A rolling-piston helium pump needs its cylinder closed from below and its vertical shaft carried there. Datums are the pump's axis and the cylinder's lower face.

- Cylinder: cast iron, 60 mm bore, four M6 threads on a 42 mm radius at 90°. Oil-return windows begin at 53 mm radius and must stay open.
- Shaft: hardened steel journal, 21.98 mm, bearing from 5 mm below the face downward. Its oil groove ends 32 mm below and must run out past the bearing.
- The shaft's eccentric rests on the closing face, and the roller slides over it with 0.04 mm total end play.
- The fitter shifts the bearing sideways to set the roller's gap, then tightens it.
- Load: 15 bar across the roller, 1.5 × 49.92 × 35 = 2,620 N, shared with an upper bearing.
- 2850 rpm in oil and helium, without a break.
- 150 a year.

One piece of cast iron serves as lid, thrust face and journal bearing. Its graphite helps at each start, before the oil arrives, and it expands with the iron cylinder. I turn it from continuous cast bar, drill it, and grind the running faces, because only an oil film seals them.

The flange is 100 mm across, which leaves the oil windows 3 mm clear. It is 12 mm thick: treated as a plain disc held at the edge of the 60 mm bore, it bends only about 0.001 mm under 15 bar, little beside the 0.04 mm end play.

The hub brings the bearing to 28 mm, so the shaft's groove runs out 4 mm below it. Even if this bearing took the whole load, the pressure would be 2,620 / (22 × 22.5) = 5.3 MPa. The 22 mm bore gives 0.02 mm of play. A 3 mm fillet joins hub and flange.

Four 6.6 mm holes give the M6 screws 0.3 mm of float each way for setting the gap.

CAD program (CadQuery, mm):

```python
"""Lower bearing."""

import math
import cadquery as cq

CLEAR = {3: 3.4, 4: 4.5, 5: 5.5, 6: 6.6, 8: 8.5}
JOURNAL = 22
BEARING_D = 100
BEARING_T = 12
HUB_D = 34
LOWER_BEARING_H = 28
BOLT_R, BOLT_ANGLES = 42, (50, 140, 230, 320)  # the bearings float on their screws until the roller's gap is set


def polar(r, angle):
    return r * math.cos(math.radians(angle)), r * math.sin(math.radians(angle))


height = LOWER_BEARING_H

# flange
plate = (
    cq.Workplane("XY")
    .circle(BEARING_D / 2)
    .extrude(-BEARING_T)
    .faces("<Z")
    .edges()
    .chamfer(0.5)
)

# hub, with a fillet at its root
plate = (
    plate.faces("<Z")
    .workplane()
    .circle(HUB_D / 2)
    .extrude(height - BEARING_T)
    .edges("%CIRCLE")
    .edges(cq.selectors.RadiusNthSelector(0))
    .edges(">Z")
    .fillet(3)
)

# journal bore, chamfered at both ends along with the hub's rim
plate = plate.faces(">Z").workplane().hole(JOURNAL)
plate = plate.faces("<Z").edges().chamfer(0.5)
plate = plate.faces(">Z").edges(cq.selectors.RadiusNthSelector(0)).chamfer(0.5)

# bolt holes
plate = (
    plate.faces(">Z")
    .workplane()
    .pushPoints([polar(BOLT_R, a) for a in BOLT_ANGLES])
    .hole(CLEAR[6])
)

result = plate
```
